This is the turning scale of a hand-held compass, read to 1° through a magnifying prism that looks at it near radius 20 mm, and more coarsely from above. Centred on the axis, it sits on a hub spigot of 3.95 mm; a magnet under it shares a 1.95 mm dowel 13.5 mm to the south and an M1.6 screw 6 mm to the north, and a luminous disc of 30 mm diameter covers its middle. A brake leaf stands beside it at radius 22.9 mm and must not touch until pressed, and the whole moving system rests on one fine point, so every gram counts.

Low mass on the point and a large scale pull against each other, so the card is thin aluminium, 5052 sheet of 0.3 mm. At 44.8 mm diameter it weighs about 1.2 g; brass would weigh 4 g. The edge stays 0.5 mm clear of the brake leaf.

The outer scale has 360 ticks from radius 20.5 to 22.2 mm, lengthened inward every 5°. One degree is about 0.37 mm there, so the marks are 0.12 mm wide, a third of the pitch. A second scale with a tick every 5° lies between radius 16.8 and 18 mm, just outside the luminous disc, for reading from above.

Ticks alone give no bearing, so both scales carry figures 1.2 mm high in 0.12 mm strokes. For the prism they stand every 10°, centred on radius 19.2 mm, mirror-written with their tops to the rim, and count clockwise from 0 at south, because the prism reflects once and looks at the side nearest the eye. Three digits take 2.2 mm of the 3.4 mm between tens. For reading from above they stand every 30°, centred on radius 15.9 mm, in plain writing, and count clockwise from 0 at north.

Marks are engraved 0.1 mm deep, leaving 0.2 mm of metal. Engraving, the three holes (4, 2 and 1.8 mm) and the outline are cut in one setting, so that the scale is true to the hub and the dowel. A lacquer coat finishes it.

CAD program (FreeCAD, mm):

```python
"""Card."""

import FreeCAD as App
import Part
from FreeCAD import Vector

SCREW_HOLE = 1.8
CARD_R = 22.4
CARD_T = 0.3
MARK_W, MARK_DEPTH = 0.12, 0.1
SCALES = [(360, 20.5, 22.2), (72, 20, 20.5), (72, 16.8, 18), (36, 18, 18.4)]  # ticks, from radius, to radius
SCALE_RINGS = [20.5, 18.4, 18, 16.8]
FIGURES = [(10, 19.2, 180, 1), (30, 15.9, 0, -1)]  # degrees apart, radius, angle of the 0 from north (+x), 1 for mirror-writing or -1 for plain
FIGURE_W, FIGURE_H, FIGURE_PITCH = 0.6, 1.2, 0.8  # of one digit, over its strokes
BAR_X, BAR_Y = (FIGURE_W - MARK_W) / 2, (FIGURE_H - MARK_W) / 2
BARS = {  # a digit's strokes: centre upward and to the right, height, width
    "a": (BAR_Y, 0, MARK_W, FIGURE_W),
    "b": (BAR_Y / 2, BAR_X, BAR_Y + MARK_W, MARK_W),
    "c": (-BAR_Y / 2, BAR_X, BAR_Y + MARK_W, MARK_W),
    "d": (-BAR_Y, 0, MARK_W, FIGURE_W),
    "e": (-BAR_Y / 2, -BAR_X, BAR_Y + MARK_W, MARK_W),
    "f": (BAR_Y / 2, -BAR_X, BAR_Y + MARK_W, MARK_W),
    "g": (0, 0, MARK_W, FIGURE_W),
    "h": (0, 0, FIGURE_H, MARK_W),
}
DIGITS = ["abcdef", "h", "abdeg", "abcdg", "bcfg", "acdfg", "acdefg", "abc", "abcdefg", "abcdfg"]  # 0 to 9
SPIGOT_HOLE = 4
CARD_SCREW_X = 6
WEIGHT_X = -13.5
DOWEL_HOLE = 2  # for the dowel, a balance weight's stem, which lines the magnet up with the card's north
CARD_HOLES = [(0, SPIGOT_HOLE), (WEIGHT_X, DOWEL_HOLE), (CARD_SCREW_X, SCREW_HOLE)]  # in card and magnet alike

card = Part.makeCylinder(CARD_R, CARD_T)
for x, d in CARD_HOLES:
    card = card.cut(Part.makeCylinder(d / 2, CARD_T, Vector(x, 0, 0)))

# the graver's vees are drawn square
floor_z = CARD_T - MARK_DEPTH
for radius in SCALE_RINGS:
    ring = Part.makeCylinder(radius + MARK_W / 2, MARK_DEPTH, Vector(0, 0, floor_z)).cut(
        Part.makeCylinder(radius - MARK_W / 2, MARK_DEPTH, Vector(0, 0, floor_z))
    )
    card = card.cut(ring)
for count, inner, outer in SCALES:
    tick = Part.makeBox(
        outer - inner + MARK_W / 2, MARK_W, MARK_DEPTH, Vector(inner - MARK_W / 4, -MARK_W / 2, floor_z)
    )
    ticks = [tick.rotated(Vector(0, 0, 0), Vector(0, 0, 1), i * 360 / count) for i in range(count)]
    card = card.cut(ticks).removeSplitter()

# figures, drawn on the x axis with their tops to the rim, then turned clockwise to their places
figures = []
for step, radius, zero_a, way in FIGURES:
    for number in range(0, 360, step):
        strokes = []
        for place, digit in enumerate(str(number)):
            middle = (place - (len(str(number)) - 1) / 2) * FIGURE_PITCH
            for bar in DIGITS[int(digit)]:
                up, right, height, width = BARS[bar]
                corner = Vector(radius + up - height / 2, way * (middle + right) - width / 2, floor_z)
                strokes.append(Part.makeBox(height, width, MARK_DEPTH, corner))
        figure = strokes[0].multiFuse(strokes[1:]).removeSplitter()
        figures.append(figure.rotated(Vector(0, 0, 0), Vector(0, 0, 1), zero_a - number))
card = card.cut(figures).removeSplitter()

result = card
Part.show(result)
```
